A servo motor's body is earthed through this small part, which links an M3 screw in the rear housing to a locking receptacle on the cable's 0.5 mm² earth core. Seen along the motor's axis, with the axis as origin and +y toward the cable outlet, the screw is at x 15, y 15 on a flat boss; the receptacle takes a standard 2.8 × 0.5 tab, 6.3 long, rooted at x 6.6, y 18 and pointing along +y, and its pip locks 3 mm from the root. A round bearing boss of radius 16.2 stands in the way at the same height, the joint must stay sound for the motor's life in warm, closed air, and 40,000 are needed a year.

The receptacle fixes a 0.5 mm tab, so the whole part is flat 0.5 strip, pierced and blanked with no bends. Brass C260 conducts, stamps cleanly and is springy enough for a plug-on tab; tin keeps the contact faces from tarnishing.

A 6 mm eye with a 3.2 hole sits under the screw. From there an arm 2.3 wide runs sideways to the tab. Its lower edge is at y 15.7, so its inner corner passes the bearing boss with about 0.4 to spare, and the tab then points straight at the outlet.

The 1.2 hole in the tab takes the receptacle's pip. It leaves the smallest section, (2.8 − 1.2) × 0.5 = 0.8 mm², over little more than a millimetre.

The part in FreeCAD (millimetres):

```python
"""Earth lug. Its origin is the motor's axis; an arm leads from the eye round the bearing's boss to the blade, which points to the window."""

import math

import FreeCAD as App
import Part
from FreeCAD import Vector

LEAD_IN = 0.3
EARTH_AT = (15, 15)
BLADE_W, BLADE_L, LUG_T, DETENT_D, DETENT_Y = 2.8, 6.3, 0.5, 1.2, 3  # earth tab 2.8 x 0.5, DIN 46244
BLADE_ROOT, LUG_ARM_W, LUG_EYE_D = (6.6, 18), 2.3, 6
LOCK_ID = 3.2

(x, y), half = BLADE_ROOT, BLADE_W / 2
eye_x, eye_y = EARTH_AT
eye_r = LUG_EYE_D / 2

# The arm's upper side runs tangentially into the eye, its lower side meets the eye at an angle
arm_top = Vector(eye_x, y, 0)
arm_bottom = Vector(eye_x - math.sqrt(eye_r**2 - (y - LUG_ARM_W - eye_y)**2), y - LUG_ARM_W, 0)
sides = Part.makePolygon([
    arm_top,
    Vector(x + half, y, 0),
    Vector(x + half, y + BLADE_L, 0),
    Vector(x - half, y + BLADE_L, 0),
    Vector(x - half, y - LUG_ARM_W, 0),
    arm_bottom,
])
eye = Part.Arc(arm_bottom, Vector(eye_x + eye_r, eye_y, 0), arm_top).toShape()
outline = Part.Face(Part.Wire(sides.Edges + [eye]))
lug = outline.extrude(Vector(0, 0, LUG_T))

corners = [e for e in lug.Edges if e.BoundBox.ZLength > LUG_T / 2 and e.CenterOfMass.x < EARTH_AT[0] - 1]
lug = lug.makeFillet(LEAD_IN, corners)

lock_hole = Part.makeCylinder(LOCK_ID / 2, LUG_T + 2, Vector(eye_x, eye_y, -1))
detent = Part.makeCylinder(DETENT_D / 2, LUG_T + 2, Vector(x, y + DETENT_Y, -1))
lug = lug.cut(lock_hole).cut(detent)

result = lug
Part.show(result)
```
